A circuit breaker of about 40 kg is drawn out of its cradle on two of these parts, one on each side, and then hoisted off. Lengths run back from the cradle's front edge, heights up from the lower guide groove's floor.

- Guides from 3 to 330 mm have facing grooves 4.4 mm wide. The upper groove's roof is at height 90.5.
- The breaker rests on 12 mm pins at lengths 160 and 220, height 79. They must lift out upward.
- It travels 250 mm forward, with at least 70 mm left in the guides.
- Two 8 mm studs with 6 mm spigots end the travel. One meets a bolt head's front at length 238.5, height 74.5; the other a pin's back at length 16, height 8.
- A hand grip, its back at length 10, takes M4 screws at length 25, heights 28.5 and 66.5.
- Load: 200 N, centred 68 mm ahead of the guides when out.
- 6,000 a year, indoors.

The guides decide most of this part. It is a flat plate, laser-cut from 4 mm S355 and zinc-plated. 4 mm runs freely in a 4.4 mm groove, and a height of 90.2 mm leaves 0.3 mm under the upper groove's roof.

That height is far more than the load needs. 200 N x 68 mm is 13.6 N m, which gives under 4 MPa even on the 73 mm left below a notch.

The two notches are 12.2 mm wide and open at the top, so the pins drop in and the hoist lifts them straight out. The rear end is at 325 mm. Drawn out by 250 it stands at 75, so 72 mm stay in the guides. Rounded corners lead the plate into the grooves at assembly.

The stud holes follow from the stops: 238.5 - 4 = 234.5 mm for the inner end, and 16 + 4 + 250 = 270 mm for the outer. They are reamed to 6 mm for pressed spigots. The grip's holes are tapped M4 in the plate itself, so no nuts stand towards the breaker.

The part in FreeCAD (millimetres):

```python
"""Rail. Y runs back from the cradle's front edge, Z up from the cradle's underside, 91.5 mm below the lower groove's floor."""

import FreeCAD as App
import Part
from FreeCAD import Vector

GUIDE_H = 15
GUIDE_Z = (87, 186.5)
GROOVE_DEPTH = 3
RAIL_T = 4
RAIL_SPAN = (10, 325)
RAIL_Z = (GUIDE_Z[0] + GUIDE_H / 2 - GROOVE_DEPTH, GUIDE_Z[1] - GUIDE_H / 2 + GROOVE_DEPTH - 0.3)
DRAW_OUT = 250
STOP_PIN_Y = 14
STUD_D = 8
BACK_STOP_AT = (245, 166)
RAIL_STUDS = [(STOP_PIN_Y + 2 + STUD_D / 2 + DRAW_OUT, 99.5), (BACK_STOP_AT[0] - 6.5 - STUD_D / 2, BACK_STOP_AT[1])]
CARRY_PINS, CARRY_D = [(160, 170.5), (220, 170.5)], 12
GRIP_SCREWS = [(25, 120), (25, 158)]


def slot(y, z0, z1, wide):
    """A cutter through the rail, round at z0 and open at the top."""
    x, r = -RAIL_T, wide / 2
    arc = Part.Arc(Vector(x, y - r, z0), Vector(x, y, z0 - r), Vector(x, y + r, z0)).toShape()
    sides = Part.makePolygon([
        Vector(x, y + r, z0),
        Vector(x, y + r, z1),
        Vector(x, y - r, z1),
        Vector(x, y - r, z0),
    ])
    return Part.Face(Part.Wire([arc] + sides.Edges)).extrude(Vector(2 * RAIL_T, 0, 0))


def holes(d, centres):
    return [Part.makeCylinder(d / 2, 2 * RAIL_T, Vector(-RAIL_T, y, z), Vector(1, 0, 0)) for y, z in centres]


def make_rail():
    rail = Part.makeBox(
        RAIL_T, RAIL_SPAN[1] - RAIL_SPAN[0], RAIL_Z[1] - RAIL_Z[0],
        Vector(-RAIL_T / 2, RAIL_SPAN[0], RAIL_Z[0]),
    )
    corners = [e for e in rail.Edges if abs(e.Length - RAIL_T) < 1e-6]
    rail = rail.makeFillet(4, corners)
    cutters = [slot(y, z + 0.1, z + 30, CARRY_D + 0.2) for y, z in CARRY_PINS]
    cutters += holes(6, RAIL_STUDS)
    cutters += holes(4, GRIP_SCREWS)
    return rail.cut(cutters)


result = make_rail()
Part.show(result)
```
